This is the front of a plug-in electronics card. It closes the slot, earths the card to the cage rails behind it and locates everything at the front. Positions are x, z in mm from the lower left corner, seen from the front.

- Outline 40.34 x 261.85, 2.5 thick, to IEC 60297-3-101.
- Two fixing sleeves, shank 4.03 diameter, press in at x 12.5, z 3.0 and 258.85.
- Two ejector arms pass through at x 4.4 to 8.1. They rest on edges at z 17.8 and 244.05 when folded, and sweep outward to z 4.7 and 257.15.
- Five test jacks, noses 4 diameter, at x 9.1, z 31.7, 41.2, 201, 210 and 219.
- Three M2.5 raised countersunk screws at (12.5, 13.7), (12.5, 248.15) and (31.4, 114.8).
- Mass 80 g at most.
- 300 a year.

The panel must conduct, stay flat and weigh under 80 g. Steel of this outline would weigh about 200 g; aluminium 6061-T6 comes to 69 g. A conductive conversion coat keeps the back able to earth on the rails.

All features lie in one plane, so the blank is laser cut, then drilled, reamed and countersunk.

- **Windows:** 5.4 x 13.8 mm, 4 mm from each end. They leave 0.6 mm or more beside the arm and 0.7 mm beyond its sweep. Corners are rounded to 0.5 mm.
- **Sleeve seats:** reamed to 4.00 mm for a 0.03 mm press. The web to the panel's end is only 1.0 mm, the thinnest on the part, so a trial press must show that it does not bulge.
- **Jack holes:** 5 mm, leaving 0.5 mm around each nose for the board's position error.
- **Countersinks:** 5.5 mm across at 90°, with a 1.1 mm cylindrical land below.

The model, in CadQuery:

```python
"""Front panel. Lies face up, with its lower left corner at the origin."""

import cadquery as cq

PANEL_W, PANEL_H, PANEL_T = 40.34, 261.85, 2.5
SCREW_X = 12.5
CAGE_PITCH = 255.85
CAGE_ZS = [(PANEL_H + side * CAGE_PITCH) / 2 for side in (1, -1)]
WINDOW_X, WINDOW_W, WINDOW_H, WINDOW_END, WINDOW_R = 6, 5.4, 13.8, 4, 0.5
SEAT_D = 4
JACK_X, JACK_HOLE = 9.1, 5
JACK_ZS = [219 - 9 * k for k in range(3)] + [41.2 - 9.5 * k for k in range(2)]
SUPPORT_X = 31.4
CLEAR = 2.7
SINK_D = 5.5
BOARD_H = 233.35
BOARD_Z = (PANEL_H - BOARD_H) / 2
HOLE_FRONT, HOLE_EDGE, HOLE_PITCH = 3.6, 5.55, 88.9
FRONT_HOLES = [(HOLE_FRONT, v) for v in (BOARD_H - HOLE_EDGE, HOLE_EDGE, HOLE_EDGE + HOLE_PITCH)]
UPPER_Z, LOWER_Z, SUPPORT_Z = [BOARD_Z + v for _, v in FRONT_HOLES]
OFFSET = 6.1  # from each board screw to its panel screw
PANEL_SCREWS = [(SCREW_X, UPPER_Z + OFFSET), (SCREW_X, LOWER_Z - OFFSET), (SUPPORT_X, SUPPORT_Z + OFFSET)]

windows = (
    cq.Workplane("XY", origin=(WINDOW_X, PANEL_H / 2, 0))
    .rarray(1, PANEL_H - 2 * WINDOW_END - WINDOW_H, 1, 2)
    .rect(WINDOW_W, WINDOW_H)
    .extrude(PANEL_T)
    .edges("|Z")
    .fillet(WINDOW_R)
)

result = (
    cq.Workplane("XY")
    .box(PANEL_W, PANEL_H, PANEL_T, centered=False)
    .cut(windows)
    .faces(">Z")
    .workplane(origin=(0, 0, 0))
    .pushPoints([(SCREW_X, z) for z in CAGE_ZS])
    .hole(SEAT_D)
    .pushPoints([(JACK_X, z) for z in JACK_ZS])
    .hole(JACK_HOLE)
    .pushPoints(PANEL_SCREWS)
    .cskHole(CLEAR, SINK_D, 90)
)
```
